Design the gripping end of a prosthetic middle finger, from its last hinge outward, no longer than 70 mm. It has no further joint, yet has to curl round a 66 mm can.

Datum is the hinge: a 5 mm barrel with 16 mm between its heads. The link behind is 9.4 mm wide and rounded at 6.3 mm radius about the barrel. Its flat nose ends 5 mm ahead of the barrel and 7 mm above it, and must stop this part at straight. Neighbouring fingers are 24 mm away, centre to centre.

Two 2 mm lines end in here. The closing one pulls up to 65 N from below the hinge and carries a crimped ferrule 4 mm across and 5 mm long. The elastic one comes over the hinge, 4.8 mm up, and ends in a knot about 5 × 6 mm. Both must be replaceable.

A 50 N push backward near the end must not break it. Dry and wet use; 20 a year.

With no further joint, the bend is built in: the part reaches 60 mm beyond the hinge and its rounded end droops below the hinge line. It is ABS, printed on its flat back, and the end is dipped in rubber for grip.

The root is 16 mm wide, as long as the barrel, so the screw can't pinch the fork. A 10 mm slot leaves ears of 3 mm.

A push 54 mm out makes 2700 N mm. The stop face meets the nose between 4.3 and 7 mm above the barrel, so it takes about 478 N. Beside the elastic's slot 6.2 × 2.7 mm is left, which sees 29 MPa against about 40 MPa for ABS.

The elastic lies in a slot on the back, then dives at 55° to its knot in a 6 mm bore that opens underneath. The ferrule sits in a pocket 7.5 mm long, also open below. Its far end slopes, so a ferrule already crimped on its line swings in.

CAD program (CadQuery, mm):

```python
"""Middle fingertip."""

from math import cos, radians, sin, sqrt, tan
import cadquery as cq

BARREL_HOLE = 5.3
LEAD_IN = 0.4  # at the mouths of the bores
CORD_HOLE = 2.6
LIP_R = 5  # each lip that a cord turns round, so that the cord bends on three diameters
KNOT_L = 6
FORK_W, FORK_DEPTH = 10, 6.6
NOSE_L = 5  # the shoulder that stops the fingertip at straight
HUB_R, HUB_Z = 4.5, -1  # radius and height of the hub on the link behind, which carries both cords round the barrel and keeps the elastic's lever at 4.5 mm or more
ELASTIC_Z = HUB_Z + HUB_R + CORD_HOLE / 2
TIP_W, TIP_R, TIP_CHAMFER, TIP_CORNER_R = 16, 7.5, 1.3, 5
TIP_L = {"index": 57, "middle": 60, "ring": 55, "little": 50, "thumb": 53}
PAD_FROM, PAD_DOME = 21, 6
PAD_ROWS = [(0, 7.2, -14.6, -2.5, 2.5), (6, 7.3, -14.2, -1, 2.4), (12, 7.3, -12.8, 2.3, 2.4), (17, 7.4, -10.2, 5.1, 2.5), (22, 7.6, -7.9, 7.2, 2.6), (26, 7.9, -7.3, 8, 3)]
PAD_ROOT = (8.3, -7.9, 8.1, 5)  # the rubber dip on this end is a thin, smooth coat
CORD_SLOT_W, CORD_SLOT_TO, CORD_SLOT_FLOOR = 3.2, 19, 3.4
KNOT_DIVE, KNOT_SEAT, KNOT_BORE = 55, 8, 6  # from the slot's end the elastic dives at this angle, and this far, to its knot
TENDON_Z, TIP_FLARE, POCKET_W, POCKET_FROM, POCKET_TO, POCKET_ROOF = -3.7, 45, 4.6, 12, 19.5, -1.2
POCKET_KNEE = -4  # below this the pocket's end slopes like the knot's bore, so that the crimped ferrule swings in on its line


def polar(length, angle):
    return length * cos(radians(angle)), length * sin(radians(angle))


def between(rows, y):
    """The row of sizes at y, on straight lines through the given rows."""
    a, b = next((pair for pair in zip(rows, rows[1:]) if y <= pair[1][0]), rows[-2:])
    return [u + (v - u) * (y - a[0]) / (b[0] - a[0]) for u, v in zip(a[1:], b[1:])]


def oval(half, low, high, fullness, angles):
    """Points on an outline between an ellipse (fullness 2) and a rectangle."""
    points = []
    for x, z in (polar(1, a) for a in angles):
        size = (abs(x) ** fullness + abs(z) ** fullness) ** (1 / fullness)
        points.append((half * x / size, (high + low) / 2 + (high - low) / 2 * z / size))
    return points


def dive(distance):
    """The point (y, z) this far down the elastic's line from the slot's end."""
    y, z = polar(distance, KNOT_DIVE)
    return -CORD_SLOT_TO - y, ELASTIC_Z - z


length = TIP_L["middle"]

# square root with the fork's ears
tip = (
    cq.Workplane("YZ")
    .moveTo(-PAD_FROM, -TIP_R)
    .lineTo(0, -TIP_R)
    .tangentArcPoint((TIP_R, 0), relative=False)
    .lineTo(TIP_R, TIP_R - TIP_CORNER_R)
    .tangentArcPoint((TIP_R - TIP_CORNER_R, TIP_R), relative=False)
    .lineTo(-PAD_FROM, TIP_R)
    .close()
    .extrude(TIP_W / 2, both=True)
    .faces("<X or >X")
    .edges("not <Y")
    .chamfer(TIP_CHAMFER)
)

# rounded, bent end, flat on its back
rows, shank = [*PAD_ROWS, (length - PAD_FROM, *PAD_ROOT)], length - PAD_FROM - PAD_DOME
stations = [(PAD_DOME * (1 - cos(radians(a))), sin(radians(a))) for a in range(10, 90, 20)] + [(PAD_DOME + shank * i / 10, 1) for i in range(11)]
sections = []
for back, size in stations:
    half, low, high, fullness = between(rows, back)
    shrink = (high - low) * (1 - size) / 2
    outline = oval(half * size, low + shrink, high - shrink, fullness, range(-90, 270, 15))
    spline = cq.Edge.makeSpline([cq.Vector(x, back - length, z) for x, z in outline], periodic=True)
    sections.append(cq.Wire.assembleEdges([spline]))
tip = tip.union(cq.Workplane(obj=cq.Solid.makeLoft(sections)))
tip = tip.cut(
    cq.Workplane("XY", origin=(0, -length / 2, TIP_R))
    .box(2 * TIP_W, 2 * length, TIP_R, centered=(True, True, False))
)

# the fork's socket: round above the pin, up to the stop face, and straight below it
socket = (
    cq.Workplane("YZ")
    .moveTo(-FORK_DEPTH, -2 * TIP_R)
    .lineTo(-FORK_DEPTH, 0)
    .tangentArcPoint((-NOSE_L, sqrt(FORK_DEPTH**2 - NOSE_L**2)), relative=False)
    .lineTo(-NOSE_L, 2 * TIP_R)
    .lineTo(2 * TIP_R, 2 * TIP_R)
    .lineTo(2 * TIP_R, -2 * TIP_R)
    .close()
    .extrude(FORK_W / 2, both=True)
)
barrel = cq.Workplane("YZ").circle(BARREL_HOLE / 2).extrude(TIP_W, both=True)
tip = tip.cut(socket).cut(barrel)
tip = (
    tip.edges("%CIRCLE")
    .filter(lambda e: abs(e.radius() - BARREL_HOLE / 2) < 0.01 and abs(e.Center().x) > FORK_W / 2 + 1)
    .chamfer(LEAD_IN)
)

# the elastic lies in a slot on the back, and dives to its knot in a bore from below
slot = (
    cq.Workplane("XY")
    .workplane(offset=CORD_SLOT_FLOOR)
    .slot2D(2 * CORD_SLOT_TO, CORD_SLOT_W, 90)
    .extrude(TIP_R)
)
setback = (LIP_R + CORD_HOLE / 2) * tan(radians(KNOT_DIVE / 2))
path = (
    cq.Workplane("YZ")
    .moveTo(0, ELASTIC_Z)
    .lineTo(-CORD_SLOT_TO + setback, ELASTIC_Z)
    .tangentArcPoint(dive(setback), relative=False)
    .lineTo(*dive(KNOT_SEAT + 1))
)
cord = cq.Workplane("XZ", origin=(0, 0, ELASTIC_Z)).circle(CORD_HOLE / 2).sweep(path)
along_y, along_z = polar(1, KNOT_DIVE)
knot = (
    cq.Workplane(cq.Plane((0, *dive(KNOT_SEAT)), (1, 0, 0), (0, -along_y, -along_z)))
    .circle(KNOT_BORE / 2)
    .extrude(3 * KNOT_L)
)
tip = tip.cut(slot).cut(cord).cut(knot)

# the tendon enters close to the pin, and ends in the pocket for its ferrule
beyond = 0.1
flare = radians(TIP_FLARE)
mouth_r = CORD_HOLE / 2 + LIP_R * (1 - cos(flare))
tendon = (
    cq.Workplane("XY", origin=(0, 0, TENDON_Z))
    .moveTo(0, -FORK_DEPTH + beyond)
    .lineTo(mouth_r + beyond * tan(flare), -FORK_DEPTH + beyond)
    .lineTo(mouth_r, -FORK_DEPTH)
    .tangentArcPoint((CORD_HOLE / 2, -FORK_DEPTH - LIP_R * sin(flare)), relative=False)
    .lineTo(CORD_HOLE / 2, -POCKET_FROM - beyond)
    .lineTo(0, -POCKET_FROM - beyond)
    .close()
    .revolve(360, (0, 0, 0), (0, 1, 0))
)
slope_y, slope_z = polar(TIP_R, KNOT_DIVE)
knee = (-POCKET_TO, POCKET_KNEE)
lip = (knee[0] - slope_y, knee[1] - slope_z)
pocket = (
    cq.Workplane("YZ")
    .polyline([(-POCKET_FROM, POCKET_ROOF), (-POCKET_TO, POCKET_ROOF), knee, lip, (-POCKET_FROM, lip[1])])
    .close()
    .extrude(POCKET_W / 2, both=True)
)

result = tip.cut(tendon).cut(pocket)
```
